120 a year of a pin on which a robot's suspension arm swings by 3.8° each way.

All positions run inward from the outer wall's outer face. The pin sits still in two reamed 16 H7 bores, one from 0 to 18 and the other from 205 to 223. Beyond 223 is the battery, so nothing may stick out there. The welded walls can be 2 mm out in spacing. The arm turns on two bronze bushes of 16 bore between those supports. Nearly all the load arrives at the outer one, centred at 43.5: 450 N steady, and 2 kN when a caster hits a floor lip.

A keeper plate 3 thick is screwed flat on the outside of the outer wall. Its straight edge lies 5.7 from the pin's axis and has to stop the pin from sliding and from turning. The pin goes in from outside, through everything in one push.

The bores fix the diameter, so what remains is strength, length and the way the keeper grips.

In a lip blow the outer support carries 2,000 x 170.5/205 = 1,663 N at 34.5 mm from the bush. That is 57 N m, or 143 MPa in a solid 16 mm pin. C45 takes this without hardening. The pin is turned from bright bar and ground to 15.95 mm, which slides through both bores and gives the bushes a smooth surface.

It is 228 mm long. The outer end stands 7 mm proud of the wall and the inner end stops 2 mm short of the battery space, so it does not enter that space if the walls are 2 mm too close.

A flat-bottomed slot, 3.3 mm wide and 2.5 mm deep, is milled across the proud end. The keeper lies in it, so one plate stops both sliding and turning. The slot is outside the supports, where the pin does not bend. The inner end has a 1 mm chamfer to lead it in.

The model, in CadQuery:

```python
"""Pivot pin. Its outer end is z = 0; the keeper lies in its slot, and holds it along and about its axis."""

import cadquery as cq

SHEET = 3
BOX_X = 287
WELL_X = 67
PIN_D = 15.95
PIN_OUT, PIN_SHORT, PIN_SLOT = 7, 2, (3.3, 2.5)  # beyond the side frame; short of the well, so that 13 to 17 bear in a chassis that is 2 off; the keeper's slot, wide and deep
PIN_LENGTH = BOX_X + SHEET + PIN_OUT - WELL_X - PIN_SHORT


def turned(profile):
    """A body of revolution about z from corners (diameter, z)."""
    return (
        cq.Workplane("XZ")
        .polyline([(d / 2, z) for d, z in profile])
        .close()
        .revolve(360, (0, 0), (0, 1))
    )


wide, deep = PIN_SLOT
pin = turned([(0, -PIN_LENGTH), (PIN_D - 2, -PIN_LENGTH), (PIN_D, 1 - PIN_LENGTH), (PIN_D, -0.5), (PIN_D - 1, 0), (0, 0)])
slot = cq.Workplane("XY").box(PIN_D, 2 * deep, wide).translate((0, PIN_D / 2, SHEET / 2 - PIN_OUT))

result = pin.cut(slot)
```
